A miniature spring strut for a robot's track suspension needs its barrel. All heights run along the strut from the axis of its lower pin.

1. A lower eye screws in from below by an M5 × 0.5 thread. Its shoulder is at 5.8 mm and its end at 12 mm.
2. A 3 mm rod slides in the barrel and leaves at the top. Its piston, 4.4 mm across and 3 mm long, goes in from below. Extended, the piston's upper face must stop at 20 mm; it travels 3.5 mm down.
3. A rubber washer 6 mm across rides on the rod, its underside at 27.5 mm when extended. It must land on the barrel after those 3.5 mm.
4. A coil spring with 7.4 mm inside diameter surrounds the barrel. It rests on an adjusting ring with an M7 × 0.5 thread, 1.8 mm thick, set with its underside at 9.8 mm and adjustable upward.
5. Spring force is 5 to 13 N. No damping is wanted.
6. 80,000 a year, for indoor use; the strut is in full view.

Everything here is concentric: threads, sliding bores and stops on one axis. I turn it from 6061-T6 bar, outside first, then bore and tap it from the lower end, and anodise it for colour and wear.

The upper end is at 24 mm, so the washer lands after 27.5 − 24 = 3.5 mm. Below it a 3.1 mm gland, 4 mm long, guides the rod. The 4.5 mm bore begins at 20 mm, and that step stops the piston. The M5 thread runs up to 13 mm; fully down, the piston ends at 13.5 mm and stays clear of it.

Outside, the barrel is 6 mm, a wall of 0.75 mm round the bore. The M7 thread reaches 13.5 mm, which lets the ring climb, and still passes inside the spring. A 9.5 mm cap below 9 mm gives a grip for screwing in the eye. The relief above the cap leaves the thinnest wall, 0.65 mm over the inner thread, ample for 13 N.

The model, in build123d:

```python
"""Shock body."""

from functools import cache
from build123d import *

CAP_D, CAP_TOP = 9.5, 9
PLUG_FLANGE_TOP, PLUG_THREAD, PLUG_TOP, PLUG_RELIEF, RELIEF_DEPTH = 5.8, 5, 12, 1.2, 0.35
BARREL_D, BARREL_BORE, BARREL_TOP, GLAND_AT, GLAND_BORE = 6, 4.5, 24, 20, 3.1  # bore and gland
RING_THREAD = 7
RING_THREAD_TOP = 13.5


def turned(points):
    """The half section (radius, z) of a round piece."""
    with BuildSketch(Plane.XZ) as section:
        Polygon(*points, align=None)
    return section.sketch


BARREL_TAP_TOP = PLUG_TOP + 1
BARREL_OUTSIDE = [(CAP_D / 2, PLUG_FLANGE_TOP), (CAP_D / 2, CAP_TOP), (RING_THREAD / 2 - RELIEF_DEPTH, CAP_TOP),
                  (RING_THREAD / 2 - RELIEF_DEPTH, CAP_TOP + PLUG_RELIEF), (RING_THREAD / 2, CAP_TOP + PLUG_RELIEF),
                  (RING_THREAD / 2, RING_THREAD_TOP - 0.5), (BARREL_D / 2, RING_THREAD_TOP), (BARREL_D / 2, BARREL_TOP - 0.3), (BARREL_D / 2 - 0.3, BARREL_TOP)]
BARREL_INSIDE = [(GLAND_BORE / 2, BARREL_TOP), (GLAND_BORE / 2, GLAND_AT), (BARREL_BORE / 2, GLAND_AT), (BARREL_BORE / 2, BARREL_TAP_TOP),
                 (PLUG_THREAD / 2, BARREL_TAP_TOP), (PLUG_THREAD / 2, PLUG_FLANGE_TOP)]


@cache
def make_shock_body():
    with BuildPart() as barrel:
        revolve(turned(BARREL_OUTSIDE + BARREL_INSIDE), Axis.Z)
    return barrel.part


result = make_shock_body()
```
